- Holds up to four leads side by side on flat faces of a moving machine, so that they neither slip nor chafe.
- Leads: two of 5.5 mm diameter and two of 4 mm, with soft jackets. A 3 mm lead may run loose in a thin one's place. The thick pair lies on one side of the middle, the thin pair on the other.
- Mounting: two M3 threads, 33 apart; a screw may reach 3.8 below the face.
- In some places a metal plate passes 9 above the mounting face.
- Leads are changed one at a time, with the saddle loosened.
- Load: the leads' own weight and the tug of a cable loop.
- Needed: 1,800 a year. Dry, indoors.

Leads of two sizes need two roof heights. Under a single flat roof the thick pair would take all the clamping and the thin pair would slip. The saddle has a stepped channel: 12 mm wide and 5.1 mm high for the thick leads, 12 mm wide and 3.6 mm high for the thin ones. Each jacket is squeezed by 0.4 mm when the feet meet the face, so the screws cannot crush it.

The body is 42 × 10 × 8 mm, which leaves 1 mm under the passing plate. Its M3 heads are sunk 3.3 mm and stay below the top. Over the thick leads 2.9 mm of material remains.

Acetal is gentler to the jackets than metal and springs back when a lead is changed. But a moving loop bends the leads against the channel's edges at both mouths, and even in acetal sharp edges would chafe the soft jackets there. They are rounded by 0.5 mm, which leaves 9 of the 10 mm of width to grip the leads. The section is constant apart from the screw holes and the rounded corners and edges, so milling from bar is quick. Even 1,800 a year does not call for a mould.

The model, in CadQuery:

```python
"""Cable saddle. Grips two motor leads and, beyond its step, two thin ones by their jackets."""

import cadquery as cq

CLEARANCE = {3: 3.4, 4: 4.5, 5: 5.5, 6: 6.6}
COUNTERBORE = {3: 6.0, 4: 7.5, 5: 9.5, 6: 11.0}
SWITCH_H = 8
SWITCH_GRIP = 4.7
MOTOR_LEAD = 5.5
THIN_LEAD = 4
SADDLE_L, SADDLE_W, SADDLE_PITCH, SADDLE_WAY, SQUEEZE = 42, 10, 33, 24, 0.4
MOUTH_R = 0.5  # a moving loop bends the leads against the channel's mouths
ON_PLANE = (True, True, False)

SADDLE_SCREWS = [(-SADDLE_PITCH / 2, 0), (SADDLE_PITCH / 2, 0)]

channel = (
    cq.Workplane("XZ")
    .polyline([
        (-SADDLE_WAY / 2, 0),
        (SADDLE_WAY / 2, 0),
        (SADDLE_WAY / 2, THIN_LEAD - SQUEEZE),
        (0, THIN_LEAD - SQUEEZE),
        (0, MOTOR_LEAD - SQUEEZE),
        (-SADDLE_WAY / 2, MOTOR_LEAD - SQUEEZE),
    ])
    .close()
    .extrude(SADDLE_W / 2, both=True)
)

saddle = (
    cq.Workplane("XY")
    .box(SADDLE_L, SADDLE_W, SWITCH_H, centered=ON_PLANE)
    .edges("|Z")
    .fillet(1)
    .cut(channel)
)

# the channel's outline in both side faces
saddle = (
    saddle.edges()
    .filter(lambda e: abs(e.Center().x) < SADDLE_PITCH / 2
            and abs(e.Center().y) > SADDLE_W / 2 - 0.1
            and 0.1 < e.Center().z < SWITCH_H - 0.1)
    .fillet(MOUTH_R)
)

saddle = (
    saddle.copyWorkplane(cq.Workplane("XY", origin=(0, 0, SWITCH_H)))
    .pushPoints(SADDLE_SCREWS)
    .cboreHole(CLEARANCE[3], COUNTERBORE[3], SWITCH_H - SWITCH_GRIP)
)

result = saddle
```
